In a small indoor robot, each drive wheel sits on a swinging arm that a coil spring presses down. This part keeps the spring in place and stops the arm when the wheel is pushed up.

- Datum: the arm's pivot axis. The spring stands 88 mm from it, horizontally.
- Above: the flat underside of a steel frame rib, 34 mm over the pivot.
- Below: the arm's flat web, 7 mm under the pivot when level.
- The spring's inside diameter is 14.4 mm.
- The arm must stop after rising 5.4°.
- The wheel is 180 mm from the pivot and can take 300 N in a shock.
- Dirt from the floor gets in; no upkeep is planned.
- 400 a year.

One piece of tube can do both jobs: its outside guides the spring and its free end stops the arm. It is sawn from S235 tube, welded under the rib and powder coated, so there is nothing to work loose.

With 12 mm outside diameter it leaves 1.2 mm all round inside the spring, enough for the coils to tilt with the arm.

It is not enough for a weld round a square end: a fillet with 2 mm legs would reach 0.8 mm under the spring's end coil and lift it off the rib. So the post's upper end has a 1.5 mm x 45° chamfer outside, and the weld is laid in it, flush with the tube. The 0.5 mm of wall that is left there rests on the rib and keeps the length true.

The length sets the stop. From rib to web is 41 mm. The edge furthest from the pivot touches first, at 88 + 6 = 94 mm, where the web rises 94 x tan 5.4° = 8.9 mm. So the post is 32.1 mm long.

The shock gives at most 300 x 180 / 94 = 574 N there. A 2 mm wall has 63 mm² of section, so the mean stress is 9 MPa. The web bears on one edge, 6 mm off the post's axis, and with a section modulus of 136 mm³ the bending adds 574 x 6 / 136 = 25 MPa. That makes 34 MPa, against a yield strength of 235 MPa. The weld is only 1.5 mm deep, with 49 mm² and 116 mm³, and sees 574 / 49 + 574 x 6 / 116 = 41 MPa. A solid bar would add only weight.

The model, in OpenSCAD:

```openscad
// Spring post. Guides the spring; its free end is the bump stop.
// The rib's underside is z = 0, 34 over the arm's pivot, and z points down.

$fn = 96;

DECK_T = 2;
ARM_T = 4;
DECK_TOP = 90;
DECK_UNDER = DECK_TOP - DECK_T;
RIB = 20;
RIB_YS = [-205, -85, 72, 188];
AXLE_Y = -20;
ARM_L = 180;
ARM_NOSE = 11;
PIVOT_Y = AXLE_Y + ARM_L;
PIVOT_Z = 34;  // low and far from the tyre, so that thrust changes the tyre's load by only 0.19 of itself
BUMP = 5.4;
SPRING_Y = RIB_YS[2];
SPRING_Z = PIVOT_Z - ARM_NOSE + ARM_T;
SPRING_TOP = DECK_UNDER - RIB;
SPRING_L = SPRING_TOP - SPRING_Z;
POST_D = 12;
POST_WALL = 2;
WELD_CHAMFER = 1.5;  // the weld lies in it, flush with the tube and clear of the spring's end coil
POST_L = SPRING_L - round((PIVOT_Y - SPRING_Y + POST_D / 2) * tan(BUMP) * 10) / 10;

module post() {
    r = POST_D / 2;
    bore_r = r - POST_WALL;
    rotate_extrude()
        polygon([
            [bore_r, 0],
            [r - WELD_CHAMFER, 0],  // the upper end, at the rib
            [r, WELD_CHAMFER],
            [r, POST_L],
            [bore_r, POST_L]
        ]);
}

post();
```
